- Closes the underside of a drone's arm over the motor leads. Each drone has four: 240,000 a year.
- Datum: motor axis, arm underside z = 0, z up into the arm, hinge toward -x; mm.
- The arm is ABS. Near its root it is an open channel 8.8 wide and 6.5 high, with walls of 1.7 and a roof of 1.2.
- Seat in the arm: 6.9 wide and 1 deep, its two long inside corners rounded to 0.3, ending at x = -64.1; round the motor axis, a bore of 16.8.
- Bosses for 1.4 x 4 screws at x = -46 and -22, with their faces at z = 2.1; screw heads 2.7 across, 1.16 high.
- Three motor screws on a 12 circle, one of them toward +x, should stay within reach of a driver.
- The motor's windings are cooled by air from below.
- A foot that lands on its edge twists the arm with 36 N mm.

An open channel is weak in twist. From the sizes of the arm, closing it raises the torsional stiffness more than tenfold, but only if the cover is bonded along its edges. That settles the material: ABS again, joined with solvent cement. Two screws hold it while the cement sets.

The piece is a strip 64 mm long and 6.7 mm wide that ends in a 16.6 mm disc, so it drops into its seat with 0.1 mm of room. At 1 mm thick it lies flush with the arm's underside.

One millimetre is too thin to sink a screw head in. At each screw a cone rises 2.1 mm to meet the boss, with a well 1.15 mm deep for the head and 0.95 mm of plastic left under it.

Three holes of 2.4 mm in the disc face the motor's screws. They let a driver in and air up to the windings. One moulding fits all four arms, because it is symmetrical about its length.

The part in build123d (millimetres):

```python
"""Wire cover. Cemented into an arm's rebate, it closes the channel to a tube, and the motor cup."""

import math
from build123d import *

RIB_R = 0.3
SEAM = 0.1  # gap between shells that show a joint line
SMALL_CLEAR = 1.6
SMALL_WELL = 3.1
DIMPLE_SEAT, DIMPLE_H, DIMPLE_D = 1.15, 2.1, 5.0  # sunk seat for a small screw in a flat cover
CUP_BORE_R = 8.4
LID_HALF = 3.35
LID_T = 1
LID_LENGTH = 64
LID_SCREWS = (-46, -22)
BASE_PCD = 12


def pin(at, z0, z1, d, draft=0.0, plane=Plane.XY):
    """A round post or hole that has diameter d at z1 and grows toward z0."""
    foot = plane * Plane((at[0], at[1], z0), z_dir=(0, 0, z1 - z0)).location
    high = abs(z1 - z0)
    return foot * (Solid.make_cone(d / 2 + high * draft, d / 2, high) if draft else Solid.make_cylinder(d / 2, high))


def dimple(at, z=0.0):
    """A sunk screw seat in a flat cover whose outside lies at z: its cone, and what is cut from it."""
    return pin(at, z, z + DIMPLE_H, DIMPLE_D - 0.3, 0.07), [pin(at, z, z + DIMPLE_SEAT, SMALL_WELL), pin(at, z, z + DIMPLE_H, SMALL_CLEAR)]


BASE_HOLES = [(BASE_PCD / 2 * math.cos(k * math.tau / 3), BASE_PCD / 2 * math.sin(k * math.tau / 3)) for k in range(3)]

with BuildPart() as cover:
    with BuildSketch():
        Circle(CUP_BORE_R - SEAM)
        Rectangle(LID_LENGTH, 2 * LID_HALF, align=(Align.MAX, Align.CENTER))
        with Locations(BASE_HOLES):
            Circle(1.2, mode=Mode.SUBTRACT)  # air for the windings, and way for a driver
    extrude(amount=LID_T)
    fillet(cover.edges().group_by(Axis.Z)[-1].filter_by(Axis.X), RIB_R - SEAM)
    for x in LID_SCREWS:
        cone, holes = dimple((x, 0))
        add(cone)
        add(holes, mode=Mode.SUBTRACT)

result = cover.part
```
